A drone's motor pod is split along the vertical plane through its arm; this job is the right half. Six per aircraft make 480 a year, 160 of them blue and the rest white.

Datum: the rotor axis and the top of the motor plate, a disc 99 mm across and 3 mm thick. It has an M3 thread 37 mm out on this side and a 3.3 mm wide notch in its edge there. The motor above it is 87 mm across and 27 mm high. A round grille of 78.8 mm hangs 38 mm below.

The arm tube, 40 mm outside and 38.4 mm bore, ends 76.5 mm from the axis and 15.6 mm below the datum, rising towards it at 21 degrees. A 4 mm cross pin passes it 11 mm from its end, and it has a 4 mm drain hole underneath, 24 mm from its end. Three leads go through a seal for an 11 mm hole, and no water may reach the tube.

The rotor pulls up with 65 N and twists with 2.3 N m. It works outdoors.

At 480 a year a mould pays, so this is a painted PC-ABS moulding with a 1.6 mm wall, which thickens to 2.5 mm in the neck. It draws sideways, square to the split.

The pod is a barrel, 105 mm at its widest and 96 mm at the rim, which leaves 2.9 mm round the motor. Its 80 mm bottom opening takes the grille.

Two tapered ribs, 3 mm deep, run round the inside above and below the motor plate, except at the arm's neck, and trap its edge. They lie along the draw, so the mould opens freely. A small key in the plate's notch takes the twist. A drafted lug under the plate takes the M3 screw; it ties the half to the plate while the glue sets and afterwards. The lug's 3.4 mm hole lies across the draw, so it is drilled after moulding.

At the arm, a half plug of 38.1 mm reaches 28 mm into the tube for bonding. The rotor's pull bends this joint with 65 N x 0.077 m = 5 N m. The plug ends in a bulkhead with the 11 mm hole for the seal, and a 4 mm drain just before it lets water out underneath.

The model, in build123d:

```python
"""Pod right. The origin is on the rotor axis at the barrel's rim, 24 mm above the top of the motor plate; z points up, the arm comes from -x, and this half lies on the -y side."""

from collections import namedtuple
from math import cos, radians, sin
from build123d import *

def sind(a): return sin(radians(a))


def cosd(a): return cos(radians(a))


def polar(r, a): return (r * cosd(a), r * sind(a))


Drill = namedtuple("Drill", "at along d depth kind pitch", defaults=("plain", None))  # kind: plain, tap, ream or sink
UP = (0, 0, 1)
ON_BASE = (Align.CENTER, Align.CENTER, Align.MIN)
CLEAR = {2.2: 2.5, 2.5: 2.9, 3: 3.4, 4: 4.5}  # clearance holes
GLUE = 0.2
SINK = 6.72  # countersink of ISO 10642 M3
WHEELBASE = 1600
AXIS_Z, PROP_Z, CANT = 380, 524, 3  # arm roots, propeller hubs, inward lean of the rotors
COLLAR_SCREW_ANGLES = (45, 135, 225, 315)
TUBE_WALL = 0.8
ARM_D, ARM_BEND_S, ARM_BEND_R, ARM_RISE, ARM_TAIL = 40, 400, 600, 24, 90
POD_TOP_R, POD_R, POD_H, POD_WALL, POD_EYE_R, POD_BLEND, POD_DROP = 48, 52.5, 64, 1.6, 40, 6, 12
POD_PLUG, POD_BORE, BULKHEAD_HOLE, POD_RIB, POD_KEY = 28, 35, 11, (3, 1.4), (3, 2.5)
POD_PIN, POD_PIN_AT = 4, 11  # a cross pin, flush and painted over, clocks the pod and keeps it on the tube
DRAIN_D = 4
DRAIN_AT = 24
POD_LUG, LUG_SCREW = (10, 2, 32), 37  # width, thickness, radius of its tip
PLATE_Z = -27
MOTOR_PLATE_R = 49.5
MOTOR_PLATE_T = 3
MOTOR_Z = PLATE_Z + MOTOR_PLATE_T


def radial(s):
    """On an arm's root axis, s from the centre: z outward, y up."""
    return Plane(origin=(s, 0, 0), x_dir=(0, 1, 0), z_dir=(1, 0, 0)).location


def spot(place, x=0, y=0, z=0):
    return list((place * Pos(x, y, z)).position)


def heading(place, x=0, y=0, z=0):
    return list((place * Pos(x, y, z)).position - place.position)


ARM_BEND = Pos(ARM_BEND_S, 0, ARM_BEND_R)
ARM_END = ARM_BEND * Rot(0, -ARM_RISE, 0) * Pos(0, 0, -ARM_BEND_R) * radial(ARM_TAIL)
POD_PLACE = Pos(WHEELBASE / 2, 0, PROP_Z - AXIS_Z) * Rot(0, -CANT, 0) * Pos(0, 0, -POD_DROP)


def section(points):
    """A closed half section of (radius, height) points, to revolve."""
    with BuildSketch(Plane.XZ) as sketch:
        with BuildLine():
            Polyline(*points, close=True)
        make_face()
    return sketch.sketch


def drill(holes):
    if holes:
        add([Solid.make_cylinder(h.d / 2, h.depth, Plane(origin=h.at, z_dir=h.along)) for h in holes], mode=Mode.SUBTRACT)
    for h in holes:
        if h.kind == "sink":
            add(Solid.make_cone(SINK / 2, 0, SINK / 2, Plane(origin=h.at, z_dir=h.along)), mode=Mode.SUBTRACT)


def holes_up(points, z, d, depth, kind="plain"):
    return [Drill((x, y, z), UP, d, depth, kind) for x, y in points]


def holes_round(z, r, d, depth, kind="plain", angles=COLLAR_SCREW_ANGLES):
    return [Drill((*polar(r, a), z), (*polar(-1, a), 0), d, depth, kind) for a in angles]


def moved(place, holes):
    return [h._replace(at=tuple(spot(place, *h.at)), along=tuple(heading(place, *h.along))) for h in holes]


def turned(points, holes=()):
    with BuildPart() as piece:
        revolve(section(points), Axis.Z)
        drill(holes)
    return piece.part


SPIGOT_TAIL_R = (ARM_D - 2 * TUBE_WALL - GLUE) / 2
POD_PIN_HOLE = holes_round(-POD_PIN_AT, ARM_D / 2, POD_PIN + GLUE / 4, ARM_D, angles=[0])
POD_DRAIN = holes_round(-DRAIN_AT, ARM_D / 2, DRAIN_D, 5, angles=[270])
POD_NOSE, PLUG_R = POD_PLACE.inverse() * ARM_END * Pos(0, 0, GLUE), SPIGOT_TAIL_R - 0.05


def pod_skin(inset):
    """The barrel, from its rim down, with the neck toward the arm; inset gives the inner face. The cones at its ends shut off the mould."""
    rim, heel = (POD_TOP_R - inset, -0.2 * inset), (POD_EYE_R, inset - POD_H)
    with BuildPart() as skin:
        with BuildSketch(Plane.XZ):
            with BuildLine():
                Spline(rim, (POD_R - 1.3 - inset, -18), (POD_R - inset, -38), (POD_R - 1.5 - inset, 9 - POD_H + inset / 3), heel, tangents=((0.25, -1), (-1, -0.12)))
                Polyline(heel, (POD_EYE_R - 0.2, -POD_H - 0.1 - inset), (0, -POD_H - 3 - inset), (0, 3 + inset), (rim[0] - 0.2, 0.1 + inset), rim)
            make_face()
        revolve(axis=Axis.Z)
        with Locations(POD_NOSE):
            Cylinder(POD_BORE / 2 if inset else ARM_D / 2, 45, align=ON_BASE)
        fillet(max(skin.faces().filter_by(GeomType.CYLINDER)[0].edges(), key=lambda e: e.center().X), POD_BLEND + 1.5 * inset)
        # the plug that is bonded in the arm ends in a bulkhead for the leads' seal
        r, tip, hole = (POD_BORE / 2 if inset else PLUG_R), inset - POD_PLUG, BULKHEAD_HOLE / 2
        end = [(0, -POD_PLUG - 9), (hole, -POD_PLUG - 9), (hole, tip - 4.9), (r, tip - 0.5), (r, 0)] if inset else [(0, tip - 7), (hole, tip - 4.9), (r - 0.6, tip), (r, tip + 2), (r, -GLUE), (ARM_D / 2, 0)]
        add(turned([*end, (0, 0)]).moved(POD_NOSE))
    return skin.part


LUG_HOLES = holes_up([(0, LUG_SCREW), (0, -LUG_SCREW)], PLATE_Z - POD_LUG[1] - 1, CLEAR[3], POD_LUG[1] + 1)


def pod_moulding():
    """The left half as it leaves the mould."""
    low, high, seat, (depth, root) = PLATE_Z - 0.05, MOTOR_Z + 0.05, MOTOR_PLATE_R + GLUE / 2, POD_RIB
    with BuildPart() as room:
        add(pod_skin(POD_WALL))
        # two tapered ribs and a key hold the motor plate
        with BuildPart(mode=Mode.SUBTRACT):
            revolve(section([(POD_R, low - root), (seat, low - root), (seat - depth, low - root + 0.3), (seat - depth, low - 0.3), (seat, low),
                             (seat, high), (seat - depth, high + 0.3), (seat - depth, high + root - 0.3), (seat, high + root), (POD_R, high + root)]), Axis.Z)
            with Locations((0, seat - POD_KEY[1], low - 0.5)):
                Box(POD_KEY[0], POD_KEY[1] + 1, high - low + 1, align=(Align.CENTER, Align.MIN, Align.MIN))
            with Locations((-POD_R, 0, PLATE_Z)):
                Box(2 * POD_BLEND + 20, ARM_D + 2 * POD_BLEND, 20, mode=Mode.SUBTRACT)
            # the plate is screwed to a drafted lug in each half, and so ties the halves together
            with BuildSketch(Plane.XZ.offset(-POD_R)):
                with Locations((0, PLATE_Z - POD_LUG[1] / 2 - 0.05)):
                    Rectangle(POD_LUG[0], POD_LUG[1] + 0.1)
            extrude(amount=POD_R - POD_LUG[2], taper=0.5)
    with BuildPart() as half:
        add(pod_skin(0))
        add(room.part, mode=Mode.SUBTRACT)
        split(bisect_by=Plane.XZ, keep=Keep.BOTTOM)
        drill(moved(POD_PLACE.inverse() * ARM_END, POD_PIN_HOLE + POD_DRAIN))
    return half.part


def make_pod_left():
    with BuildPart() as half:
        add(pod_moulding())
        drill(LUG_HOLES[:1])
    return half.part


with BuildPart() as half:
    add(mirror(make_pod_left(), about=Plane.XZ, mode=Mode.PRIVATE))

result = half.part
```
